- Closes the strip between a roof curb's front rail and its two ducts, and supports the ducts' front flanges.
- Datum: the rail's upright inner face, 25.4 mm deep, and the seat top, with which the strip is flush.
- Ends at end rails 1119.2 mm apart.
- The ducts' front edge may lie at most 35 mm from the datum face. On a cross slope the curb's lower sleeve swings in to 25 mm, and the ducts must clear it.
- Carries foam tape 19 mm wide along the duct edge, pressed down with 272 N in all.
- Two cross members, 161 mm either side of mid-length, end beneath it and add 49 N each.
- Outdoors, under the unit; 500 a year.

The width is the one real choice. Below 25 mm the ducts would touch the lower sleeve, and above 35 mm they would miss the unit's openings. I take 27 mm, which leaves 2 mm at the worst slope. It also leaves 24 mm flat beside the bend, enough for the 19 mm tape.

A plain angle does the rest: 1.5 mm galvanised steel, cut by laser and bent once. Its 25.4 mm leg matches the rail's upright face, so the two can be welded along their length and the top comes flush.

The tape's load acts 17.5 mm from the rail and bends the strip to 272/1119 x 17.5/(1.5²/6) = 11 MPa. Each cross member adds its 49 N, at worst at the free edge, 27 mm from the rail. Spread over twice that length, it bends the strip by a further 49 x 27/(54 x 1.5²/6) = 65 MPa. Together that is 76 MPa, and such steel yields at 140 MPa or more, so nothing thicker is called for.

The model, in OpenSCAD:

```openscad
// Wall angle.

$fn = 96;

INCH = 25.4;
LENGTH = 44.0625 * INCH;
SHEET = 1.5;
LEG = INCH; // turned-down edge, as deep as the rail's upright face
WALL_ANGLE_W = 27; // keeps the ducts clear of the base's edge on a roof that falls across the width

// quarter arc of the bend, about the centre shared by its outside and inside
function bend(r, from, to) = [
    for (i = [0 : $fn / 4])
        let (a = from + (to - from) * i / ($fn / 4))
        [-2 * SHEET + r * cos(a), -2 * SHEET + r * sin(a)]
];

WALL_ANGLE = concat(
    bend(2 * SHEET, 90, 0), // outside of the bend
    [
        [0, -LEG],
        [-SHEET, -LEG],
    ],
    bend(SHEET, 0, 90), // inside of the bend
    [
        [-WALL_ANGLE_W, -SHEET],
        [-WALL_ANGLE_W, 0],
    ]
);

module sheet(section, length) {
    rotate([90, 0, 90])
        linear_extrude(height = length, center = true)
            polygon(section);
}

sheet(WALL_ANGLE, LENGTH);
```
